- Purpose: shows two slot sensors where a lifting carriage stands.
- Datum: point O on the carriage's flat rear face; x points forward to the sensors, y right as seen from the sensors, z up.
- Fixing: two M3 threads at y -2 and 4, z 0. The carriage ends at y 7.5.
- Sensors, on one plate that slides 1.5 mm up or down on the frame until its screws are tight: slots 5 mm wide centred on y 20, open toward the rear. Mouth at x 7, light beam at x 9, floor at x 14.
- With the carriage at home the lower beam is at z -6 and the upper at z 37. The home signal must change exactly there, and the upper one just after 30 mm of rise.
- Motion: from 2 mm below home to 32 mm above, at 30 mm/s. Nothing may touch.
- Clean room air, no load but its own weight. 60 a year.

The flag has to reach past the carriage's edge and then turn forward into the slots. One strip with one bend does that: 1 mm stainless 304, laser cut, 1 mm inside radius. It stays stiff at this thickness and needs no coating.

The strip is 12 mm high. Its lower edge then lies at z -6, right on the home beam. Its upper edge, at z 6, reaches the upper beam after 31 mm, which is 1 mm past the working stroke.

The bent leg stands in the middle of the slot, with 2 mm of air on each side. It ends at x 12: 3 mm beyond the beam, so the light is surely cut, and 2 mm short of the slot's floor. Two 3.4 mm holes fix the foot, which runs 5 mm past the outer one. Their play lets the flag tilt by 0.4 mm in 6, which can shift its edges at y 20 by 1.3 mm. So the sensor plate is set to the lower edge, with the carriage at home, once the flag is tight. The upper signal then still comes 31 mm higher.

CAD program (build123d, mm):

```python
"""Lift flag."""

from build123d import *

UP = (0, 0, 1)
REAR = (-1, 0, 0)
STANDING = (Align.CENTER, Align.CENTER, Align.MIN)
CLEAR = {2: 2.4, 3: 3.4, 4: 4.5, 5: 5.5}
HOLE_MARGIN = 5
SHEET, BEND_R = 1.5, 1.5
UPRIGHT_X = 12
UPRIGHT_T = 14
UPRIGHT_REAR = UPRIGHT_X - UPRIGHT_T / 2
RAIL_X = UPRIGHT_REAR + 1
BLOCK_H = 16
BACK_T = 8
BACK_FRONT = RAIL_X - BLOCK_H
BACK_REAR = BACK_FRONT - BACK_T
FLAG_T = 1
SENSOR_BEAM = 10
SENSOR_PLATE_T = 4
LIFT_SENSOR_Y, LIFT_FLAG_H, FLAG_OVERLAP = 20, 12, 3
LIFT_FLAG_SCREW_Y = (-2, 4)


def at(point, way=UP, across=None):
    """A place whose z axis points along way, and whose x axis along across."""
    return Location(Plane(origin=point, x_dir=across, z_dir=way))


def drill(points, way, diameter, depth):
    with Locations(*[at(point, way) for point in points]):
        Cylinder(diameter / 2, depth, align=STANDING, mode=Mode.SUBTRACT)


def fold(plane, line, width, thickness=SHEET, radius=BEND_R):
    """A bent strip about a middle line, drawn on a plane and extruded along its normal."""
    with BuildSketch(plane) as section:
        with BuildLine() as path:
            FilletPolyline(*line, radius=radius + thickness / 2)
        trace(path.line.edges(), line_width=thickness)
    extrude(section.sketch, width, dir=plane.z_dir)


reach = UPRIGHT_REAR - SENSOR_PLATE_T - SENSOR_BEAM + FLAG_OVERLAP - BACK_REAR
with BuildPart() as flag:
    fold(Plane.XY.offset(-LIFT_FLAG_H / 2), [(-FLAG_T / 2, LIFT_FLAG_SCREW_Y[0] - HOLE_MARGIN), (-FLAG_T / 2, LIFT_SENSOR_Y), (reach, LIFT_SENSOR_Y)],
         LIFT_FLAG_H, FLAG_T, FLAG_T)
    drill([(0, y, 0) for y in LIFT_FLAG_SCREW_Y], REAR, CLEAR[3], FLAG_T)

result = flag.part
```
